- Carries three track wheels in line on one side of a slope mower. The same piece must serve left and right.
- Datum: rear axle centre, forward and up. Wheels are 130 mm across and 72 wide, on M16 through-bolts at 0, 268 and a front axle that slides from 571 to 601.
- The wheels' spacers need 108 mm between the beam's inner faces.
- Two 60 x 40 mm tubes from the frame are welded to its side at 130 and 503, 10 mm up.
- A 24 mm nut at about 460, on the centre line, tensions the track and must be turned from the side with the track on. It sits between two 8 mm bulkheads, welded into the beam at 446 and 474.
- Room: track surface 65 mm below the axle line, drive sprocket 80 mm above it.
- Front axle load 1,490 N with a bump. Mud.
- 1,000 a year.

Both ends of every axle need support, and mud must fall out, so I fold an inverted channel from 4 mm S235. It is 116 mm wide outside, which leaves the 108 inside.

The web lies 48 mm above the axles and runs only between the end wheels. Ahead and behind, the flanges continue alone with 32 mm end radii. The middle wheel stands up through a 76 x 112 mm window, 2 mm clear at each side. Two 16.5 mm holes and a slot of 46.5 mm take the axles; the slot gives the 30 mm of travel.

An 18 mm wide opening in each flange lets the spanner in from either side, so one beam fits both. Two 10 x 4 strips below and a 40 x 4 strip of web remain there. With the front axle fully forward, the wheel load makes 133 N m there. Over the 73 mm between strips this is 1.8 kN, or 23 MPa in the lower pair. The 390 N of shear also bends that pair across the 18 mm opening, which adds up to 26 MPa: 49 MPa in all, about a fifth of the steel's yield point. Where the web ends, the two 64 mm flanges alone carry 146 N m, at 27 MPa.

The model, in CadQuery:

```python
"""Track beam. An inverted channel; its origin is on the line of the axles, 162 behind the rear one."""

import cadquery as cq

SIDES = (-1, 1)
PLATE = 4
HEAVY = 8
WHEEL_W = 72
WHEEL_YS = (162, 430, 755)
BEAM_W, BEAM_TOP, BEAM_END_R, BEAM_WEB = 116, 48, 32, (240, 665)
ROLLER_GAP, SPANNER_WINDOW = (WHEEL_W + 4, 112), (20, -22)  # the window's inner edge and sill give 60 degrees of swing
TENSION = (-22, 8)
AXLE_HOLE = 16.5
BULKHEAD_Y = 608
NUT_ROOM = 20

r, front = BEAM_END_R, WHEEL_YS[2] + TENSION[1]

# the side view, with the outside of the folds
beam = (
    cq.Workplane("YZ")
    .moveTo(WHEEL_YS[0], -r)
    .lineTo(front, -r)
    .threePointArc((front + r, 0), (front, r))
    .lineTo(BEAM_WEB[1], r)
    .lineTo(BEAM_WEB[1], BEAM_TOP)
    .lineTo(BEAM_WEB[0], BEAM_TOP)
    .lineTo(BEAM_WEB[0], r)
    .lineTo(WHEEL_YS[0], r)
    .threePointArc((WHEEL_YS[0] - r, 0), (WHEEL_YS[0], -r))
    .close()
    .extrude(BEAM_W / 2, both=True)
    .edges("|Y and >Z")
    .fillet(2 * PLATE)
)

# the inside of the channel
inside = (
    cq.Workplane("XY")
    .box(BEAM_W - 2 * PLATE, 2 * front, 2 * (BEAM_TOP - PLATE), centered=(True, False, True))
    .edges("|Y and >Z")
    .fillet(PLATE)
)
beam = beam.cut(inside)

axle_holes = (
    cq.Workplane("YZ")
    .pushPoints([(y, 0) for y in WHEEL_YS[:2]])
    .circle(AXLE_HOLE / 2)
    .extrude(BEAM_W, both=True)
)
tension_slot = (
    cq.Workplane("YZ")
    .center(WHEEL_YS[2] + sum(TENSION) / 2, 0)
    .slot2D(TENSION[1] - TENSION[0] + AXLE_HOLE, AXLE_HOLE)
    .extrude(BEAM_W, both=True)
)
beam = beam.cut(axle_holes).cut(tension_slot)

# the middle roller stands through
roller_gap = (
    cq.Workplane("XY")
    .box(ROLLER_GAP[0], ROLLER_GAP[1], 2 * BEAM_TOP, centered=(True, True, False))
    .edges("|Z")
    .fillet(6)
    .translate((0, WHEEL_YS[1], 0))
)
beam = beam.cut(roller_gap)

for s in SIDES:  # a spanner's window in each flange, so that one beam serves both sides
    window = (
        cq.Workplane("XY")
        .box(BEAM_W - SPANNER_WINDOW[0], NUT_ROOM - 2, 2 * BEAM_TOP - SPANNER_WINDOW[1], centered=(True, True, False))
        .edges("|X")
        .fillet(4)
        .translate((s * (BEAM_W + SPANNER_WINDOW[0]) / 2, BULKHEAD_Y + (HEAVY + NUT_ROOM) / 2, SPANNER_WINDOW[1]))
    )
    beam = beam.cut(window)

result = beam
```
